A fall arrest has a pawl that swings on a 20 mm pin. This plate holds one end of the pin and also the sensor that watches the pawl.

The datum is the pin's axis; the column is in front.
- A steel anchor block, 35 thick, has its face 22 mm behind the axis and its top 14 below it.
- The plate has the space from 24 to 50 mm beside the pawl's middle plane. The ladder that the pawl catches is 26 in front of the axis, and the carriage plate's edge is 80 below it.
- In a catch the pin pushes up on this plate with about 62 kN.
- A balance beam passes 36 above the axis and should land on the plate after dropping 4 to 8 mm.
- An M12 x 1 sensor looks sideways at the pawl, 8 behind the axis and 64 below.
- Sixty a year.

The catch load sets the thickness. 62 kN on a 20 mm pin in 25 mm plate is 124 MPa of bearing pressure, well below the yield of S355. Above the pin 20 mm of plate remain, and on the two planes where the pin could tear out the shear stress is about 62 MPa.

The outline follows the block. The lower part stands against its face over 63 mm of height, and a step reaches 30 mm back over its top, so there are two edges to weld and the plate locates itself. Its front stays 6 mm off the ladder, and its foot 3 mm above the carriage plate.

The top lies 30 mm above the axis, so the beam lands on it after 6 mm. Its corners are rounded, 22 mm in front and 10 behind. The sensor's thread runs through the full 25 mm, which holds it firmly while its distance is set. A laser cuts the profile; pin bore and thread are machined.

CAD program (build123d, mm):

```python
"""Sensor cheek."""

from build123d import *

boom_z = 1610
plate_front = -110
column_roller_z = 230
block_length = 100
plate_half_z = column_roller_z + block_length / 2
anchor_thick = 35
anchor_z = 1792
anchor_height = 164
cheek_thick = 25
pivot_x = -88
pivot_z = 1970
pivot_d = 20
cheek_top = 30
pawl_tip = (20, -72)
pawl_back = -10
pawl_heel, anchor_top = plate_front - pivot_x, anchor_z + anchor_height - pivot_z
sensor_at = (pivot_x + pawl_back + 2, pivot_z - 64)  # at the edge of the pawl's leg, which uncovers it within 3 degrees


def shifted(spots, u, v):
    return [(a + u, b + v) for a, b in spots]


def outline(corners, plane=Plane.XY):
    """A polygon; a third number at a corner chamfers it."""
    points = []
    for before, corner, after in zip([corners[-1], *corners], corners, [*corners[1:], corners[0]]):
        here = Vector(corner[:2])
        points += [here + (Vector(p[:2]) - here).normalized() * corner[2] for p in (before, after)] if len(corner) > 2 else [here]
    with BuildSketch(plane) as sketch:
        Polygon(*points, align=None)
    return sketch.sketch


def top(z):
    return Plane.XY.offset(z)


def drill(plane, spots, diameter, depth):
    """Plain holes, and through threads at their major diameter."""
    with Locations(plane), Locations(*spots):
        Cylinder(diameter / 2, depth, align=(Align.CENTER, Align.CENTER, Align.MAX), mode=Mode.SUBTRACT)


sensed = True

low = boom_z + plate_half_z + 3 - pivot_z
with BuildPart() as plate:
    with BuildSketch() as side:
        add(outline([(pawl_heel, low), (pawl_tip[0], low), (pawl_tip[0], cheek_top), (pawl_heel - 12, cheek_top), (pawl_heel - anchor_thick + 5, anchor_top), (pawl_heel, anchor_top)]))
        back, front = side.vertices().group_by(Axis.Y)[-1].sort_by(Axis.X)
        fillet(back, 10)
        fillet(side.vertices().sort_by_distance(front)[0], 22)
    extrude(amount=cheek_thick)
    drill(top(cheek_thick), [(0, 0)], pivot_d, cheek_thick)
    if sensed:
        drill(top(cheek_thick), shifted([sensor_at], -pivot_x, -pivot_z), 12, cheek_thick)

result = plate.part
```
